This block holds 48 closed 2 mL tubes upright while a bead mill shakes them up and down with up to 900 m/s². The tubes have 10.5 mm bodies and are 45 mm long with 13 mm screw caps, or about 40 mm long with snap caps; each weighs about 3.5 g. The block stands on a round platform of 63 mm, centred by an 11.8 mm post, and a 6 mm dowel, 7 mm high, at (8.5, 22.5) mm from the post must stop it from being seated half a turn round. From above, a 16 mm hub with a 12 mm bore clamps it round the post with an estimated 2,300 N at most. Users lift it out to load it, through a tray opening of 200 x 152 mm, and wipe it with 70% ethanol. We build 300 a year.

Everything on the platform is accelerated at 900 m/s², so weight is the main cost. Acetal has about half the density of aluminium, mills cleanly and withstands ethanol. The 30 through holes of 8 mm between the pockets take out another 70 g (30 x 50 mm² x 33 mm x 1.41 g/cm³), which saves 63 N. They leave walls of 1.8 mm below the pockets' chamfered mouths.

A 7 x 7 grid gives 49 places, and the middle one takes the post, so 48 remain. The pitch of 17 x 15 mm keeps 13 mm caps at least 2 mm apart, and leaves room for the hub. Pockets of 11.1 mm let the tubes drop in. At 30 mm deep, they leave 10 to 15 mm of tube to grip, above a 3 mm floor.

The hub presses on 88 mm²: 2,300 / 88 = 26 MPa, well under acetal's yield of about 65 MPa. The dowel's hole, 6.2 mm, is off centre, and the spot opposite is left solid, so the block can't be seated half a turn round. One corner is cut off by 5 mm to mark place A1.

CAD program (CadQuery, mm):

```python
"""Adapter."""

import cadquery as cq

DOWEL_CLEAR = 6.2
ADAPTER = (118, 106, 3)
ADAPTER_H = 33
A1_CORNER = 5
PITCH = (17, 15)
WELL_D = 11.1
WELL_DEPTH = 30
WELLS = [(i * PITCH[0], j * PITCH[1]) for j in range(-3, 4) for i in range(-3, 4) if i or j]
LIGHTENING = [(i * PITCH[0] / 2, j * PITCH[1] / 2) for j in range(-5, 6, 2) for i in range(-5, 6, 2) if abs(i * j) > 1 and (i, j) not in ((1, 3), (-1, -3))]
LIGHTENING_D, DOWEL_AT, POST_HOLE = 8, (0.5 * PITCH[0], 1.5 * PITCH[1]), 12


def adapter_outline():
    x, y, r = ADAPTER
    return (
        cq.Workplane("XY")
        .box(x, y, ADAPTER_H, centered=(True, True, False))
        .edges("|Z and <X and >Y")
        .chamfer(A1_CORNER)
        .edges("|Z and (>X or <Y)")
        .fillet(r)
    )


result = (
    adapter_outline()
    .faces(">Z")
    .chamfer(0.5)
    .faces(">Z")
    .workplane(origin=(0, 0, 0))
    .pushPoints(WELLS)
    .cskHole(WELL_D, WELL_D + 1, 90, depth=WELL_DEPTH)
    .pushPoints(LIGHTENING)
    .hole(LIGHTENING_D)
    .pushPoints([DOWEL_AT])
    .hole(DOWEL_CLEAR)
    .pushPoints([(0, 0)])
    .hole(POST_HOLE)
)
```
